- Holds the lower end of a balance spring in the cabinet of a packaging machine. The spring carries half of the lid's weight.
- Datum: cabinet floor, on the spring's axis. Below it lie 2 mm of floor and 3 mm of frame channel, with an 11 mm hole for an M10 bolt.
- The spring hooks into an M10 eye bolt, 186 mm above the floor. The bolt's shank ends 18 mm above the floor. It must be adjustable in height, and must rise 94 mm to slacken the spring.
- Pull: up to 420 N upward, leaning up to 12° to left and right as the lid swings, 500,000 times in ten years.
- Spanners reach it only from the rear.
- To one side, an electrical mounting plate begins 37 mm from the axis.
- Indoors, damp air, not washed.
- 1200 a year.

The eye bolt needs a wall to hang from, free length below it, and a foot on the floor. A slice of rectangular box section offers all three without a weld. It is sawn 40 mm long from 150 × 50 × 4 mm mild steel S235 and stands upright, with its open sides to front and rear, so spanners reach the nuts and the floor bolt.

One 11 mm hole goes through top and bottom. The eye bolt is held by a nut on each side of the top wall. The eye bolt's end stays 7 mm above the head of the floor bolt. The box is 150 mm high, so the shank still reaches 38 mm below the top when raised by 94 mm.

The top wall spans 42 mm, with 29 mm of width left beside the hole: 420 × 42/4 × 6/(29 × 4²) = 57 MPa. The lean adds about 20 MPa. In the bottom wall, 184 mm below the pull, it adds about 100 MPa, which makes some 160 MPa: below the steel's 235 MPa, but to be tested under repeated load.

Powder coating is enough in a cabinet that is not washed.

The model, in CadQuery:

```python
"""Spring anchor."""

import cadquery as cq

ANCHOR = (50, 40, 150)
ANCHOR_WALL = 4
ANCHOR_R = 8
M10 = (10, 1.5)  # ISO 261
CLEARANCE = {M10: 11}  # ISO 273

width, length, height = ANCHOR
result = (
    cq.Workplane("XY")
    .box(width, length, height, centered=(True, True, False))
    .edges("|Y")
    .fillet(ANCHOR_R)
    .faces("|Y")
    .shell(-ANCHOR_WALL)
    .faces("<Z")
    .workplane(origin=(0, 0, 0))
    .hole(CLEARANCE[M10])
)
```
